- The link between shoulder (J2) and elbow (J3) of a 20 kg robot.
- Datum: J2 axis; z along the arm, y across it, negative outward.
- Shoulder: reducer end face at y = -92, 160 mm pilot, twelve M12 taps on a 106 mm circle in two groups of six, 27° apart, starting 22.5° and 202.5° from forward toward z.
- Elbow: J3 axis at z = 790. The reducer's flange bears at y = -140, with a 137 mm spigot and sixteen 6.6 mm holes on a 151 mm circle. The reducer reaches y = -167.
- A 27 mm cable bundle must run inside, in above the shoulder and out below the elbow, on the outer side. Its two sleeve plates need M10 pairs, 68 mm apart, at z = 276 and 664.
- Torque: 3,300 N m peak at J2, 1,250 at J3.
- End stops: buffers meet the arm at 126 mm from J2 (26 kN) and 110 mm from J3 (11 kN). They are 36 mm across and reach y = -102 and y = -97.
- A cap over the J2 screws, 132 mm across and 3 mm thick, takes two M10 screws on a 104 mm circle. For grease, J2 needs an M10 outlet on its axis, under the cap, and J3 an M8 vent.
- Zero notches face the turret's, toward z from J2, and the elbow's, to the rear of J3.
- 1,500 a year.

A light, stiff link with cables inside is a closed box, so I cast it in A356 round cores and mill the joint faces. At mid-length the box is about 130 × 109 mm outside and 98 × 76 mm inside, with 16 to 17 mm in its inner and outer walls. Taken as a plain box, J2's peak torque gives 3,300,000 / 215,000 = 15 MPa there.

Pockets at both ends open the cable way to the outer side.

At the shoulder the screws clamp a 17 mm web. Twelve at 55 kN hold 12 × 55 × 0.2 × 0.053 = 7 kN m by friction. Aluminium would sink under their heads, so curved pockets take separate hard plates.

The J2 stop lug flares into the hub and runs down into the arm as a ramp, with a 10 mm fillet, because its root takes the 26 kN. A smaller block meets the J3 buffers.

The part in FreeCAD (millimetres):

```python
"""Lower arm."""

import FreeCAD as App
import Part
from FreeCAD import Vector
import math

FAR = Vector(0, 1, 0)
NEAR = Vector(0, -1, 0)


def polar(radius, angle, centre=(0, 0)):
    return centre[0] + radius * math.cos(math.radians(angle)), centre[1] + radius * math.sin(math.radians(angle))


def circle(diameter, angles, centre=(0, 0), first=0):
    """Points on a bolt circle: so many, evenly spaced from the first angle, or at the angles listed."""
    angles = [first + k * 360 / angles for k in range(angles)] if isinstance(angles, int) else angles
    return [polar(diameter / 2, angle, centre) for angle in angles]


def corners(u0, u1, v0, v1, *radius):
    return [(u0, v0, *radius), (u1, v0, *radius), (u1, v1, *radius), (u0, v1, *radius)]


def on_y(y, points):
    return [Vector(x, y, z) for x, z in points]


def ray(start, end, angle, centre=(0, 0)):
    return [polar(radius, angle, centre) for radius in (start, end)]


TAP_DRILL = {3: 2.5, 4: 3.3, 5: 4.2, 6: 5.0, 8: 6.8, 10: 8.5, 12: 10.2, 16: 14.0}
CLEAR = {3: 3.4, 4: 4.5, 5: 5.5, 6: 6.6, 8: 9, 10: 11, 12: 13.5, 16: 18, 20: 22}
LEAD_IN = 0.5
MARK_W, MARK_DEPTH = 3, 2
LOWER_ARM = 790
RV2_CARRIER_D = 160  # 1320 N m; its O-ring lies inside the screws, which come from outside
RV3_SPIGOT_D = 137  # 500 N m
RV2_CIRCLE, RV2_GROUPS = 106, [[half + 22.5 + 27 * k for k in range(6)] for half in (0, 180)]
RV2_CARRIER = circle(RV2_CIRCLE, sum(RV2_GROUPS, []))
RV3_CASE = circle(151, 16, (0, LOWER_ARM), first=11.25)

RV2_Y = -92
ARM_PARTING = -146
ARM_ROWS = [(-40, -72, 72, 126, 150, (4, 3)), (10, -90, 88, 116, 168, (5, 3)), (60, -99, 92, 112, 192, (6, 3)), (130, -97, 86, 114, 220, (7, 3)), (200, -88, 71, 124, 238, (8, 3)),
            (270, -78, 60, 134, 245, (9, 3)), (350, -73, 56, 136, 245, (9, 3)), (480, -72, 58, 136, 245, (9, 3)), (600, -72, 59, 136, 245, (9, 3)), (680, -76, 65, 137, 245, (9, 3)),
            (740, -81, 77, 141, 242, (7, 3)), (790, -81, 81, 142, 234, (5, 3))]
ARM_TUNNEL = [(235, -52, 36, 154, 224, (6, 4)), (350, -56, 40, 153, 229, (6, 4)), (600, -56, 42, 153, 229, (6, 4)), (700, -54, 42, 158, 227, (6, 4))]
ARM_LEAN, ARM_FACE, HUB_Y, HUB_FLOOR, DOME_Y = 7, -242, -88, -126, -140
HUB_RAMP = [(-130, -120), (-130, -52, 30), (-200, 48), (-200, -120)]
HUB_RECESS = [(0, 130), (72, 130, 2), (74, 175), (0, 175)]
SHOULDER_HUB = [(0, 85), (96, 85), (98, 145.5), (97.6, 153, 4), (0, 153)]  # radius, distance to the near side
ELBOW_DOME = [(0, 137), (87.7, 137), (88, 145.5), (85, 212, 30), (62, 241, 6), (0, 241)]
LOWER_POCKET = [(-58, -110), (58, -110), (76, 0, 90), (72, 120, 200), (52, 252, 10), (-36, 252, 10), (-62, 120, 200), (-74, 0, 90)]
UPPER_POCKET = [(-38, 684, 8), (48, 684, 8), (57, 800), (-55, 800)]
POCKET_FLOOR = [(-127, 104), (-149, 262), (-120, 262), (-120, 104)]
DOME_ROOM = [(0, 168), (52, 168), (50, 230, 10), (0, 230)]
DOME_WALL = [(-160, 711), (-244, 813), (-244, 711)]
POCKET_RAMP = [(-160, 680), (-160, 696, 10), (-244, 798), (-270, 798), (-270, 680)]
J2_LUG = ((-135, 17, 52, 200), (-90, 15.5, 50, 132.5))  # y; half its width, and half its foot's; its outer end
J2_LUG_FOOT, J2_LUG_WAIST = 68, 104
J3_LUG = corners(-18, 18, 662, 698, 5)
J2_LUG_BLEND = 10  # ends short of the buffers
CLAMP_X, CLAMP_PITCH, CLAMP_Z = (9, 5), 68, (276, 664)
ARM_PADS = (corners(-90, 100, 246, 346), corners(-90, 100, 604, 708))
# stepped bores: point, way, (diameter, depth from the face), largest first
ARM_PILOT = (Vector(0, HUB_Y, 0), NEAR, ((RV2_CARRIER_D, 4),))
CAP_SEAT = (Vector(0, HUB_FLOOR - 4, 0), FAR, ((134, 4),))
J3_SEAT = (Vector(0, DOME_Y, LOWER_ARM), NEAR, ((RV3_SPIGOT_D, 18), (108, 33)))
PLATE_W = 24
PLATE_Y = -109
# zero notches in a joint's face; at zero a gauge blade slips into it and its mate across the joint
ARM_MARKS = on_y(-90, ray(118, 137, 90)), on_y(DOME_Y, ray(85, 91, 180, (0, LOWER_ARM)))
# holes: points, way, diameter, depth, thread, through
ARM_HOLES = (on_y(PLATE_Y, RV2_CARRIER), FAR, CLEAR[12], 17, 0, True)
CAP_SCREWS = circle(104, 2)
CAP_TAPS = (on_y(HUB_FLOOR, CAP_SCREWS), FAR, 10, 24, 18)
J2_OUTLET = ([Vector(0, HUB_FLOOR, 0)], FAR, 10, RV2_Y - HUB_FLOOR + 1, 14)  # for the grease, across the reducer from its inlet, under the hub cap
J3_CASE_TAPS = (on_y(DOME_Y, RV3_CASE), NEAR, 6, 20, 16)
CLAMP_TAPS = (on_y(ARM_FACE, [(x + side * CLAMP_PITCH / 2, z) for x, z in zip(CLAMP_X, CLAMP_Z) for side in (-1, 1)]), FAR, 10, 24, 17)
ARM_SPARE_TAPS = (on_y(ARM_FACE, [(-11, 336), (29, 336), (-26, 302), (44, 302), (-15, 614), (25, 614), (-29, 644), (39, 644)]), FAR, 6, 10, 7)
J3_VENT = ([Vector(15, -241, 808)], FAR, 8, 11, 11, True)  # behind the sleeve


def side(y):
    """Puts (x, z) on the plane at y."""
    return lambda u, v: Vector(u, y, v)


def across(x):
    """Puts (y, z) on the plane at x."""
    return lambda u, v: Vector(x, u, v)


def at(point, way, turn=0):
    """The place whose z runs from point along way, near or far."""
    return App.Placement(point, App.Rotation(Vector(1, 0, 0), -90 * way.y) * App.Rotation(Vector(0, 0, 1), turn))


def outline(points, plane):
    """A closed wire through (u, v) corners; a third number rounds that corner."""
    spots = [plane(*p[:2]) for p in points]
    ends, arcs = [], []
    for k, p in enumerate(points):
        spot = spots[k]
        if len(p) > 2:
            radius = p[2]
            back = (spots[k - 1] - spot).normalize()
            on = (spots[(k + 1) % len(spots)] - spot).normalize()
            half = back.getAngle(on) / 2
            reach = radius / math.tan(half)
            start, end = spot + back * reach, spot + on * reach
            middle = spot + (back + on).normalize() * (radius / math.sin(half) - radius)
            ends.append((start, end))
            arcs.append(Part.Arc(start, middle, end).toShape())
        else:
            ends.append((spot, spot))
            arcs.append(None)
    edges = []
    for k, arc in enumerate(arcs):
        if arc:
            edges.append(arc)
        edges.append(Part.LineSegment(ends[k][1], ends[(k + 1) % len(ends)][0]).toShape())
    return Part.Wire(edges)


def grown(points, by):
    """The corners of a convex, counter-clockwise outline with every side moved out."""
    out = []
    for k, (u, v, *radius) in enumerate(points):
        (a, b), (c, d) = points[k - 1][:2], points[(k + 1) % len(points)][:2]
        before, after = Vector(v - b, a - u, 0).normalize(), Vector(d - v, u - c, 0).normalize()
        shift = (before + after) * (by / (1 + before.dot(after)))
        out.append((u + shift.x, v + shift.y, *[r + by for r in radius]))
    return out


def prism(points, plane, run):
    return Part.Face(outline(points, plane)).extrude(run)


def tapered(points, y, amount, taper):
    """A prism from y to the near side; its sides lean in by taper."""
    end = grown(points, -abs(amount) * math.tan(math.radians(taper)))
    return Part.makeLoft([outline(points, side(y)), outline(end, side(y - amount))], True, True)


def turned(profile, place):
    """Revolves an outline (radius, height) about the z of a place."""
    body = Part.Face(outline(profile, side(0))).revolve(Vector(0, 0, 0), Vector(0, 0, 1), 360)
    return body.transformed(place.toMatrix())


def bore(point, way, steps):
    """A cutter for a stepped bore, with a lead-in at each step."""
    profile, depth = [(0, -1), (steps[0][0] / 2 + LEAD_IN, -1)], 0
    for diameter, floor in steps:
        profile += [(diameter / 2 + LEAD_IN, depth), (diameter / 2, depth + LEAD_IN), (diameter / 2, floor)]
        depth = floor
    return turned([*profile, (0, depth)], at(point, way, 7))


def drill(points, way, d, depth, thread=0, through=False):
    """Cutters for a pattern of plain or tapped holes."""
    radius = d / 2
    core = TAP_DRILL[d] / 2 if 0 < thread < depth else radius
    profile = [(0, -1), (radius, -1)]
    if core < radius:
        profile += [(radius, thread), (core, thread)]
    end = depth + through
    profile += [(core, end), (0, end + core * math.tan(math.radians(20)) * (not through))]
    return [turned(profile, at(point, way, 7)) for point in points]


def notch(start, end):
    """A cutter for a round-ended slot, as deep to either side of its plane."""
    start, end = start + NEAR * MARK_DEPTH, end + NEAR * MARK_DEPTH
    tip = (end - start).normalize() * (MARK_W / 2)
    flank = tip.cross(FAR)
    wire = Part.Wire([
        Part.LineSegment(start + flank, end + flank).toShape(),
        Part.Arc(end + flank, end + tip, end - flank).toShape(),
        Part.LineSegment(end - flank, start - flank).toShape(),
        Part.Arc(start - flank, start - tip, start + flank).toShape(),
    ])
    return Part.Face(wire).extrude(FAR * (2 * MARK_DEPTH))


def arc_slot(diameter, angles, width, y, depth):
    first, last = angles[0], angles[-1]
    middle, radius, half = (first + last) / 2, diameter / 2, width / 2
    outer = on_y(y, [polar(radius + half, angle) for angle in (first, middle, last)])
    inner = on_y(y, [polar(radius - half, angle) for angle in (last, middle, first)])
    tips = on_y(y, [polar(half, last + 90, polar(radius, last)), polar(half, first - 90, polar(radius, first))])
    wire = Part.Wire([
        Part.Arc(*outer).toShape(),
        Part.Arc(outer[2], tips[0], inner[0]).toShape(),
        Part.Arc(*inner).toShape(),
        Part.Arc(inner[2], tips[1], outer[0]).toShape(),
    ])
    return Part.Face(wire).extrude(NEAR * depth)


def spline_poles(points, ways):
    """Poles of the cubic spline through points at parameters 0, 1, 2..., with the given derivatives at its ends."""
    first, last = points[0] + ways[0] * (1 / 3), points[-1] - ways[1] * (1 / 3)
    sums = [p * 12 for p in points[1:-1]]
    sums[0] = sums[0] - first * 3
    sums[-1] = sums[-1] - last * 3
    diagonal = [7] + [8] * (len(sums) - 2) + [7]
    for i in range(1, len(sums)):
        factor = 2 / diagonal[i - 1]
        diagonal[i] -= 2 * factor
        sums[i] = sums[i] - sums[i - 1] * factor
    inner = [sums[-1] * (1 / diagonal[-1])]
    for i in reversed(range(len(sums) - 1)):
        inner.append((sums[i] - inner[-1] * 2) * (1 / diagonal[i]))
    return [points[0], first, *inner[::-1], last, points[-1]]


def section(x, y0, y1, z0, z1, fullness, mid, slope):
    """A link's outline at x, widest at height mid. Fullness: 2 an ellipse, 6 nearly square, above and below mid. Both halves lean in by slope."""
    y, half, edges = (y0 + y1) / 2, (y1 - y0) / 2, []
    for high, power in zip((z1 - mid, z0 - mid), fullness):
        lean = min(slope * abs(high), 0.6 * half)
        turns = [k * math.pi / 400 for k in range(401)]
        rise = [abs(math.sin(t)) ** (2 / power) if 0 < k < 400 else 0 for k, t in enumerate(turns)]
        fine = [Vector(x, y + (half - lean * r) * math.copysign(abs(math.cos(t)) ** (2 / power), math.cos(t)), mid + high * r) for t, r in zip(turns, rise)]
        run = [0]
        for a, b in zip(fine, fine[1:]):
            run.append(run[-1] + (b - a).Length)
        points, i = [fine[0]], 0
        for k in range(1, 16):
            s = run[-1] * k / 16
            while run[i + 1] <= s:
                i += 1
            points.append(fine[i] + (fine[i + 1] - fine[i]) * ((s - run[i]) / (run[i + 1] - run[i])))
        points.append(fine[-1])
        ways = [Vector(0, -lean, way * high).normalize() * (run[-1] / 16) for way in (1, -1)]
        poles = spline_poles(points, ways)
        if edges:
            poles.reverse()  # the second half runs back to the start
        curve = Part.BSplineCurve()
        curve.buildFromPolesMultsKnots(poles, [4] + [1] * 15 + [4], [float(k) for k in range(17)], False, 3)
        edges.append(curve.toShape())
    return Part.Wire(edges)


def even(rows):
    """Rows at even steps, on curves that pass through the given ones and never overshoot them."""
    flat = [(*r[:5], *r[5]) for r in rows]
    steps = [math.hypot(b[0] - a[0], max(abs(v - u) for u, v in zip(a[1:5], b[1:5]))) for a, b in zip(flat, flat[1:])]
    rates = [[(v - u) / h for u, v in zip(a, b)] for a, b, h in zip(flat, flat[1:], steps)]
    slopes = [rates[0], *([2 * p * q / (p + q) if p * q > 0 else 0 for p, q in zip(a, b)] for a, b in zip(rates, rates[1:])), rates[-1]]
    out, count = [], min(max(round(sum(steps) / 18), 12), 36)
    for i in range(count):
        s, k = i * sum(steps) / (count - 1), 0
        while k < len(steps) - 1 and s > steps[k]:
            s, k = s - steps[k], k + 1
        t, h = s / steps[k], steps[k]
        r = [(1 + 2 * t) * (1 - t) ** 2 * a + t * (1 - t) ** 2 * h * p + t * t * (3 - 2 * t) * b + t * t * (t - 1) * h * q for a, b, p, q in zip(flat[k], flat[k + 1], slopes[k], slopes[k + 1])]
        out.append((*r[:5], (r[5], r[6])))
    return out


ALONG_ARM = App.Placement(Vector(0, 0, 0), App.Rotation(Vector(0, 0, 1), Vector(-1, 0, 0), Vector(0, -1, 0), "XYZ"))


def lofted(rows, mid, draft):
    """A smooth solid along the arm through rows (x, y0, y1, z0, z1, fullness)."""
    wires = [section(*row, mid, math.tan(math.radians(draft))) for row in even(rows)]
    return Part.makeLoft(wires, True, False, False, 8).transformed(ALONG_ARM.toMatrix())


def lug_outline(y, half, foot, end):
    flank = [(foot, J2_LUG_FOOT, 5), (half, J2_LUG_WAIST, 16), (half, end, 4)]
    return outline(flank + [(-x, z, radius) for x, z, radius in flank[::-1]], side(y))


def arm_skin():
    skin = lofted(ARM_ROWS, -ARM_PARTING, ARM_LEAN)
    skin = skin.fuse(Part.makeLoft([lug_outline(*row) for row in J2_LUG], True, True))
    # the lug's foot, where it meets the arm
    foot = [e for e in skin.Edges if all(J2_LUG[0][0] < v.Y < J2_LUG[1][0] - 1 for v in e.Vertexes)]
    skin = skin.makeFillet(J2_LUG_BLEND, foot)
    # the pocket goes round the hub, so it comes first
    pocket = tapered(LOWER_POCKET, HUB_FLOOR - 2, 125, -2)
    pocket = pocket.cut(prism(POCKET_FLOOR, across(-100), Vector(200, 0, 0)))
    skin = skin.cut(pocket)
    skin = skin.fuse(turned(SHOULDER_HUB, at(Vector(0, 0, 0), NEAR, -90)))
    skin = skin.fuse(turned(ELBOW_DOME, at(Vector(0, 0, LOWER_ARM), NEAR, -90)))
    return skin.fuse(tapered(J3_LUG, -144, -58, 2))


def arm_room():
    room = tapered(UPPER_POCKET, -155, 110, -2)
    room = room.common(prism(POCKET_RAMP, across(-80), Vector(160, 0, 0)))
    room = room.fuse(lofted(ARM_TUNNEL, 172, 5))
    boss = [(0, 0), (12, 0), (12, 25), (0, 25)]
    return room.cut([turned(boss, at(Vector(p.x, -211, p.z), NEAR, 180 if p.x < 0 else 0)) for p in CLAMP_TAPS[0]])  # bosses for the sleeve plates


def dome_room():
    room = turned(DOME_ROOM, at(Vector(0, 0, LOWER_ARM), NEAR, 90))
    return room.cut(prism(DOME_WALL, across(-60), Vector(120, 0, 0)))


def hub_relief():
    relief = prism(HUB_RAMP, across(-120), Vector(240, 0, 0))
    return relief.fuse(turned(HUB_RECESS, at(Vector(0, 0, 0), NEAR, -90))).removeSplitter()


arm = arm_skin()
arm = arm.cut([arm_room(), hub_relief(), dome_room()])
arm = arm.cut(Part.makeCylinder(100, 5, Vector(0, HUB_Y, 0), FAR))
arm = arm.cut(Part.makeCylinder(89, 10, Vector(0, DOME_Y, LOWER_ARM), FAR))
for pad in ARM_PADS:
    arm = arm.cut(prism(pad, side(ARM_FACE), NEAR * 10))
arm = arm.cut([bore(*seat) for seat in (ARM_PILOT, CAP_SEAT, J3_SEAT)])
for angles in RV2_GROUPS:
    arm = arm.cut(arc_slot(RV2_CIRCLE, angles, PLATE_W + 1, PLATE_Y, PLATE_Y - HUB_FLOOR))
for mark in ARM_MARKS:
    arm = arm.cut(notch(*mark))
arm = arm.removeSplitter()
cutters = []
for holes in (ARM_HOLES, CAP_TAPS, J2_OUTLET, J3_CASE_TAPS, CLAMP_TAPS, ARM_SPARE_TAPS, J3_VENT):
    cutters += drill(*holes)
arm = arm.cut(cutters)

result = arm
Part.show(result)
```
